This rear housing half closes an indoor curtain robot last and comes off for service, with no fastenings in view; 200,000 a year. In mm from the bottom, middle and seam, the front half is 96 wide up to 108 and 54.4 wide up to 140.5, with a 0.75 lip, 1 inside its face, standing 1.6 past the seam, and an inner frame offers edges 9 before the seam, 42.3 to each side at heights 20, 54 and 88 and 22.9 at 131. It clears a wheel of 23 × 22.8 at 132, hook wires of 3 at 35.6 to each side and a USB-C socket underneath, closes the frame's guides for these wires (open to the rear, at 95.5 to 97.5), steadies an 18.6 cell (height 20, 9.3 behind the seam) and a 1.2 board at 7.6 (notches 1.9 wide, 18 to each side, 10 behind the seam), and holds a 12 button at 57.5 (foot holes 2.15, 7 apart, 18 aside), a 3 light guide with a 1.2 tip at 74 and a 6 window at 39.

With no fastenings in view, the shell has to snap on. I mould it in ABS with 1.8 mm walls.

Eight arms, 7 mm wide and 1.4 mm thick at the catch, reach past the seam to the frame's edges. Their barbs catch by about 0.8 mm and have a 45° ramp on the holding side. It pulls the shell tight, and slips off when the seam is prised as long as friction stays below tan 45° = 1. A 20° ramp would slip only below tan 20° = 0.36, and ABS can reach 0.5 or more, so the arms could lock and break when the shell comes off for service. Because the barbs lie beyond the seam, a straight slide from each side can form them.

The wheel's window, the wires' slots and the port are open at the seam, so they need no slides. Two tabs close the wires' guides, 0.3 mm behind the wires. A rebate inside the rim takes the front half's lip.

Two ribs cup the cell, and slots in them take the board; their mouths are flared to find its edge as the shell closes. Two 2 mm pegs pass through the button's foot and get their heads by heat. The holes for light guide and window leave 0.08 mm all round for adhesive.

The model, in FreeCAD:

```python
"""Rear shell."""

import math
import FreeCAD as App
import Part
from FreeCAD import Vector

SIDES = (-1, 1)
WIDTH, DEPTH, HEIGHT = 96, 44, 140.5
SHOULDER_Z, TOWER_W = 108, 54.4
PANEL_Z, PANEL_RISE, PANEL_R = 47, 1, 7.5
PLAN_R, BOTTOM_R, BROW_R, EDGE_R = 18.5, 10.5, 1.8, 0.6
BROW_H, BROW_LEAN = 6, 0.4
SKIN_DRAFT = 0.7
DRAFT = 0.6
SEAM_GAP = 0.25
WALL, LIP_H, LIP_T, LIP_PLAY = 1.8, 1.6, 0.8, 0.05
WINDOW_L, WINDOW_W = 19.8, 24.4
WINDOW_LAND, WINDOW_RELIEF = 0.8, 1.3  # the window's ends are bevelled inside, clear of the tyre
SLOT_L, SLOT_W = 16.4, 4.3
PORT_L, PORT_W = 9.3, 3.6  # USB Type-C
BUTTON_Z = 57.5
BUTTON_D = 12
LAMP_Z, LAMP_D = 74, 1.2
SENSOR_Z, SENSOR_D = 39, 6
FACE_Y = DEPTH / 2
BELLY_Y = FACE_Y - PANEL_RISE
HOOK_X = 35.6
WIRE_D = 3
BOND = 0.08
CAGE_TOP_Z = 73
STROKE = 22.5
RIB = 1.6
WING_Y = -7.2
NECK_X = 24.5
WING_X = 44.2
TRAY_BOTTOM_Z = 30
SNAPS = [*[(WING_X - 1.9, z) for z in (20, 54, 88)], (NECK_X - RIB, 131)]
SNAP_W, SNAP_T, SNAP_BARB, SNAP_RAMP = 7, 1.5, 0.8, 45  # the ramp draws the shell tight, and lets go when the seam is prised, up to a friction of 1
GUIDE_Z = CAGE_TOP_Z + STROKE
CELL_D = 18.6
PACK_Z = 20
SADDLE_X = 18
SADDLE_T = 1.6
PORT_BOARD_Z = 7.6
PORT_NOTCH_Y = 10
BOARD_SLOT, BOARD_LEAD_IN, SADDLE_END_Y = 1.4, 1.8, 6
PEG_X = -18
PEG_PITCH = 7
PEG_D = 2
PEG_L = 1.8
STAKE_D = 3.8
STAKE_H = 0.8
PIPE_D, PIPE_Y = 3, 17.6


def disc(diameter, a, b):
    circle = Part.Circle(Vector(a, b, 0), Vector(0, 0, 1), diameter / 2)
    return Part.Face(Part.Wire([circle.toShape()]))


def polygon(corners, radii=None):
    """A face with these corners; radii holds the radius of each rounded corner by its index."""
    radii = radii or {}
    points = [Vector(a, b, 0) for a, b in corners]
    bends = []
    for i, p in enumerate(points):
        r = radii.get(i, 0)
        u = (points[i - 1] - p).normalize()
        v = (points[(i + 1) % len(points)] - p).normalize()
        half = u.getAngle(v) / 2
        inward = (u + v).normalize()
        reach = r / math.tan(half)
        bends.append((p + u * reach, p + inward * (r / math.sin(half) - r), p + v * reach))
    edges = []
    for i, (start, middle, end) in enumerate(bends):
        edges.append(Part.LineSegment(bends[i - 1][2], start).toShape())
        if radii.get(i, 0):
            edges.append(Part.Arc(start, middle, end).toShape())
    return Part.Face(Part.Wire(edges))


def stadium(length, width):
    x, r = (length - width) / 2, width / 2
    return Part.Face(Part.Wire([
        Part.LineSegment(Vector(-x, -r, 0), Vector(x, -r, 0)).toShape(),
        Part.Arc(Vector(x, -r, 0), Vector(x + r, 0, 0), Vector(x, r, 0)).toShape(),
        Part.LineSegment(Vector(x, r, 0), Vector(-x, r, 0)).toShape(),
        Part.Arc(Vector(-x, r, 0), Vector(-x - r, 0, 0), Vector(-x, -r, 0)).toShape(),
    ]))


def mirrored(half):
    return half + [(-a, b) for a, b in reversed(half) if a]


def prism(outline, axis, start, end):
    """An outline in (y, z), (x, z) or (x, y), extruded along "x", "y" or "z"."""
    way, turn = {
        "x": (Vector(1, 0, 0), App.Rotation(Vector(1, 1, 1), 120)),
        "y": (Vector(0, 1, 0), App.Rotation(Vector(1, 0, 0), 90)),
        "z": (Vector(0, 0, 1), App.Rotation()),
    }[axis]
    face = outline.copy()
    face.Placement = App.Placement(way * start, turn)
    return face.extrude(way * (end - start))


def drafted(x0, x1, z0, z1, start, end, angle=DRAFT):
    """A rectangle in (x, z), extruded along y and narrowing by the draft angle as it goes."""
    x0, x1 = sorted((x0, x1))
    d = abs(end - start) * math.tan(math.radians(angle))
    if end > start:
        return Part.makeWedge(x0, start, z0, z0 + d, x0 + d, x1, end, z1, z1 - d, x1 - d)
    return Part.makeWedge(x0 + d, end, z0 + d, z0, x0, x1 - d, start, z1 - d, z1, x1)


def widened(size, length, angle=DRAFT):
    """The size at the root of a drafted feature that has this size at its tip."""
    return size + 2 * abs(length) * math.tan(math.radians(angle))


def panel(inset):
    """The drafted sides of the tower and its raised panel, with the panel's round lower corners."""
    x, r = TOWER_W / 2 - inset, PANEL_R - inset
    cx, cz = x - r, PANEL_Z + inset + r
    d = DEPTH * math.tan(math.radians(SKIN_DRAFT))
    upper = Part.makeWedge(-x, 0, cz, cz, d - x, x, DEPTH, HEIGHT + WALL, HEIGHT + WALL, x - d)
    lower = Part.makeWedge(-cx, 0, cz - r, cz - r + d, -cx, cx, DEPTH, cz, cz, cx)
    section = Part.Face(Part.makePolygon([
        Vector(cx, 0, cz), Vector(x, 0, cz), Vector(x - d, DEPTH, cz), Vector(cx, DEPTH, cz), Vector(cx, 0, cz)]))
    corner = section.revolve(Vector(cx, 0, cz), Vector(0, 1, 0), 90)
    return upper.multiFuse([lower, corner, corner.mirror(Vector(0, 0, 0), Vector(1, 0, 0))]).removeSplitter()


def skin(inset):
    """Half of the body with its tower and raised panel, that far inside the outer face."""
    back = BELLY_Y - inset
    belly = drafted(inset - WIDTH / 2, WIDTH / 2 - inset, inset, SHOULDER_Z - inset, 0, back, SKIN_DRAFT)
    belly = belly.makeFillet(PLAN_R - inset, [e for e in belly.Edges if abs(e.CenterOfMass.y - back) < 0.01 and e.BoundBox.ZLength > 1])
    bottom = min(belly.Faces, key=lambda f: f.CenterOfMass.z)
    belly = belly.makeFillet(BOTTOM_R - inset, [e for e in bottom.Edges if e.CenterOfMass.y > 0.1])
    if not inset:
        shoulder = max(belly.Faces, key=lambda f: f.CenterOfMass.z)
        belly = belly.makeFillet(EDGE_R, [e for e in shoulder.Edges if e.CenterOfMass.y > 0.1])

    face, top = FACE_Y - inset, HEIGHT - inset
    flank = polygon(
        [(0, 0), (face, 0), (face, HEIGHT - BROW_H), (face - BROW_LEAN, top - FACE_Y * math.tan(math.radians(SKIN_DRAFT))), (0, top)],
        {} if inset else {2: 5 * BROW_H, 3: BROW_R},
    )
    tower = prism(flank, "x", -TOWER_W, TOWER_W).common(panel(inset)).removeSplitter().Solids[0]
    if not inset:
        tower = tower.makeFillet(EDGE_R, [e for e in tower.Edges if abs(e.CenterOfMass.y - face) < 0.01 and e.CenterOfMass.z < SHOULDER_Z])
    return tower.fuse(belly).removeSplitter()


def rim(inset):
    """The body's outline on the seam."""
    x, tower = WIDTH / 2 - inset, TOWER_W / 2 - inset
    corners = mirrored([(x, inset), (x, SHOULDER_Z - inset), (tower, SHOULDER_Z - inset), (tower, HEIGHT - inset)])
    return polygon(corners, {0: BOTTOM_R - inset, len(corners) - 1: BOTTOM_R - inset})


def openings():
    """The wheel's window, the hooks' slots and the charging port, all of which straddle the seam."""
    start, top = -2 * LIP_H, 2 * WALL
    edge, land = WINDOW_L / 2, HEIGHT - WINDOW_LAND
    foot, end = HEIGHT - top, WINDOW_W / 2
    window = drafted(-edge, edge, foot, HEIGHT + top, start, end)
    # a square on its corner gives the two bevels
    half = (edge + land - foot) / math.sqrt(2)
    bevels = drafted(-half, half, -half, half, start, end)
    bevels.rotate(Vector(0, 0, 0), Vector(0, 1, 0), 45)
    bevels.translate(Vector(0, 0, foot))
    relief = drafted(-edge - WINDOW_RELIEF, edge + WINDOW_RELIEF, foot, HEIGHT + top, start, end).common(bevels)
    return [
        window,
        relief,
        *[drafted(s * HOOK_X - SLOT_W / 2, s * HOOK_X + SLOT_W / 2, SHOULDER_Z - top, SHOULDER_Z + top, start, SLOT_L / 2) for s in SIDES],
        prism(stadium(PORT_L, PORT_W), "z", -top, top),
    ]


def saddles():
    """Two ribs that cup one cell and take the port board in slots with flared mouths."""
    cell_y, seat_z, end_y = CELL_D / 2, PACK_Z - CELL_D / 2 - 0.1, SADDLE_END_Y
    floor_y, throat_y, top_z = PORT_NOTCH_Y + 0.1, end_y + BOARD_LEAD_IN, PORT_BOARD_Z + BOARD_SLOT
    lean = widened(0, floor_y - throat_y) / 2
    slot = [(floor_y, PORT_BOARD_Z), (floor_y, top_z), (throat_y, top_z + lean), (end_y, top_z + 0.7), (end_y, PORT_BOARD_Z - 1.2), (throat_y, PORT_BOARD_Z - lean)]
    pockets = [
        prism(disc(CELL_D + 0.2, cell_y, PACK_Z), "x", -WIDTH, WIDTH),
        prism(polygon([(0, seat_z - widened(0, cell_y) / 2), (cell_y, seat_z), (cell_y, PACK_Z), (0, PACK_Z)]), "x", -WIDTH, WIDTH),
        Part.makeBox(2 * WIDTH, cell_y + 5, TRAY_BOTTOM_Z - PACK_Z, Vector(-WIDTH, 0, PACK_Z)),
        prism(polygon(slot), "x", -WIDTH, WIDTH),
    ]
    room = skin(WALL / 2)
    ribs = []
    for x in (-SADDLE_X, SADDLE_X):
        rib = drafted(x - SADDLE_T / 2, x + SADDLE_T / 2, 0, TRAY_BOTTOM_Z - 0.3, BELLY_Y, end_y)
        for pocket in pockets:
            rib = rib.cut(pocket)
        ribs += rib.common(room).removeSplitter().Solids
    return ribs


def under_barb(x, z, side, reach):
    """The room between a hook's ramp and the seam, out to reach."""
    ramp = [(x + out, WING_Y - WALL - out * math.tan(math.radians(SNAP_RAMP))) for out in (-0.1, SNAP_BARB + 1)]
    corners = [(x - 0.1, SEAM_GAP), *ramp, (reach, ramp[-1][1]), (reach, SEAM_GAP)]
    return prism(polygon([(side * a, b) for a, b in corners]), "z", z - SNAP_W, z + SNAP_W)


def snap_hook(x, z, side):
    """An arm that reaches across the seam and catches under the chassis; x is the edge that it catches."""
    catch_y, tip_y = WING_Y - WALL, WING_Y - WALL - 3
    back, face, barb = side * (x - 0.1 - SNAP_T), side * (x - 0.1), side * (x + SNAP_BARB)
    grown = widened(0, FACE_Y - catch_y) / 2
    hook = drafted(back - side * grown * 0.6, barb + side * grown, z - SNAP_W / 2 - grown, z + SNAP_W / 2 + grown, FACE_Y, tip_y)
    hook = hook.cut(under_barb(x, z, side, WIDTH))
    nose = polygon([(barb + side, catch_y + 1), (barb, catch_y - 1), (face - side * 0.3, tip_y), (barb + side, tip_y)])
    return hook.cut(prism(nose, "z", z - SNAP_W, z + SNAP_W))


def make_rear_shell(staked=True):
    """The button's two pegs are moulded long (staked=False), and get their heads, as shown here, when it is in place."""
    inner_y, pegs = FACE_Y - WALL, [(PEG_X, BUTTON_Z + s * PEG_PITCH / 2) for s in SIDES]
    head_d = STAKE_D if staked else PEG_D

    room = skin(WALL / 2).fuse(Part.makeBox(WIDTH, FACE_Y, HEIGHT, Vector(-WIDTH / 2, -FACE_Y, 0))).removeSplitter()
    arms = [snap_hook(x, z, side) for x, z in SNAPS for side in SIDES]
    for side in SIDES:
        arms.append(drafted(side * HOOK_X - 2.5, side * HOOK_X + 2.5, GUIDE_Z + 0.2, GUIDE_Z + 1.9, BELLY_Y, WIRE_D / 2 + 0.3))
    hooks = []
    for arm in arms:
        hooks += arm.common(room).removeSplitter().Solids

    shell = skin(0).cut(skin(WALL))
    shell = shell.cut(prism(rim(-1), "y", 0, SEAM_GAP))
    shell = shell.cut(prism(rim(WALL - LIP_T - LIP_PLAY), "y", 0, LIP_H)).removeSplitter()
    shell = shell.multiFuse(hooks).removeSplitter()
    shell = shell.multiFuse(saddles()).removeSplitter()
    for opening in openings():
        shell = shell.cut(opening)
    shell = shell.removeSplitter()

    pads = [prism(disc(PIPE_D + 2.2, 0, LAMP_Z), "y", inner_y, inner_y - 1.3)]
    for x, z in pegs:
        pads.append(prism(disc(PEG_D, x, z), "y", inner_y, inner_y - PEG_L))
        pads.append(prism(disc(head_d, x, z), "y", inner_y - PEG_L, inner_y - PEG_L - STAKE_H * (STAKE_D / head_d) ** 2))
    shell = shell.multiFuse(pads).removeSplitter()
    for pocket in (
        prism(disc(PIPE_D + 2 * BOND, 0, LAMP_Z), "y", inner_y, PIPE_Y),
        prism(disc(LAMP_D + 2 * BOND, 0, LAMP_Z), "y", inner_y, FACE_Y),
        prism(disc(BUTTON_D + 0.5, 0, BUTTON_Z), "y", inner_y, FACE_Y),
        prism(disc(SENSOR_D + 2 * BOND, 0, SENSOR_Z), "y", BELLY_Y - WALL, BELLY_Y),
    ):
        shell = shell.cut(pocket)
    return shell.removeSplitter()


result = make_rear_shell()
Part.show(result)
```
